- Job: close the end of a robot's forearm and carry the wrist servo.
- Datum: the wrist's upright axis, at the forearm's mid-height.
- Forearm: rectangular tube, 75 mm high, 45 wide, 2 mm wall. It ends 23 mm short of the axis. Both upright sides have 4.5 mm holes, 11 mm from the end and 18 mm above and below the middle.
- Servo: its flat rear face is 17 mm from the axis, with four M3 threads, 8 mm deep, at ±10 mm across and 7 and 27 mm below the middle.
- The tool's pad hangs 210 mm below the middle. It meets up to 110 N vertically and 21 N sideways.
- Used in rain, and splashed from below.
- One needed a year.

One piece has to fill the 6 mm between tube and servo and grip both, so I mill it from a 6061 block and anodise it black.

The end plate is 45 x 75 x 6 mm, flush with the tube, and closes it against splash. Behind it a solid stub of 40.8 x 70.8 mm enters the tube for 22 mm, with 0.2 mm of play and a 0.5 mm lead-in. The stub bears on the tube's walls, so bending doesn't rest on the screws alone. Four M4 threads in its sides meet the tube's holes.

The servo's threads face the tube, so its screws come from inside, through 28 mm of metal. M3 x 35 screws then hold 7 mm in the servo. They go in before the stub enters the tube. A sideways push at the pad twists this joint with 21 x 0.193 = 4.1 N m, or 4.1 / (4 x 0.0141) = 72 N a screw, which M3 carries easily.

The model, in CadQuery:

```python
"""Wrist mount. Closes the forearm and carries the wrist servo; about the wrist's axis."""

import math
import cadquery as cq

PITCH = {3: 0.5, 4: 0.7, 5: 0.8, 8: 1.25}  # ISO metric coarse
CLEAR = {3: 3.4, 4: 4.5, 5: 5.5, 8: 9}  # ISO 273 medium
BEAM_H, BEAM_W, BEAM_WALL, BEAM_R, BEAM_BOLT, BEAM_BOLTS = 75, 45, 2, 3, 11, 18
SPIGOT, SPIGOT_PLAY, LEAD_IN = 22, 0.2, 0.5
WRIST_L = 34
WRIST_PLATE_T = 6


def threads(size, x, z, side, depth):
    """Blind tapped hole in a side of the spigot, drilled three pitches deeper than the thread."""
    r, drill_r = size / 2, (size - PITCH[size]) / 2
    drilled = depth + 3 * PITCH[size]
    tip = drilled + drill_r * math.tan(math.radians(31))  # a 118 degree drill's point
    profile = [(0, 0), (r, 0), (r, depth), (drill_r, depth), (drill_r, drilled), (0, tip)]
    return (
        cq.Workplane("XY", origin=(x, 0, z))
        .polyline([(px, side * (SPIGOT_W / 2 - d)) for px, d in profile])
        .close()
        .revolve(360, (0, 0), (0, 1))
    )


SPIGOT_W, SPIGOT_H = (size - 2 * BEAM_WALL - SPIGOT_PLAY for size in (BEAM_W, BEAM_H))

WRIST_POINTS = [(y, z) for y in (-10, 10) for z in (-27, -7)]

face = -WRIST_L / 2
mount = (
    cq.Workplane("YZ", origin=(face, 0, 0))
    .rect(BEAM_W, BEAM_H)
    .extrude(-WRIST_PLATE_T)
    .edges("|X")
    .fillet(BEAM_R)
)

# The stub that enters a beam, with a lead-in and the beam's four screws
at = face - WRIST_PLATE_T
spigot = (
    cq.Workplane("YZ", origin=(at, 0, 0))
    .rect(SPIGOT_W, SPIGOT_H)
    .extrude(-SPIGOT)
    .edges("|X")
    .fillet(BEAM_R)
    .faces("<X")
    .edges()
    .chamfer(LEAD_IN)
)
mount = mount.union(spigot)
for side in (-1, 1):
    for z in (-BEAM_BOLTS, BEAM_BOLTS):
        mount = mount.cut(threads(4, at - BEAM_BOLT, z, side, 8))

wrist_holes = (
    cq.Workplane("YZ", origin=(face, 0, 0))
    .pushPoints(WRIST_POINTS)
    .circle(CLEAR[3] / 2)
    .extrude(-(WRIST_PLATE_T + SPIGOT))
)

result = mount.cut(wrist_holes)
```
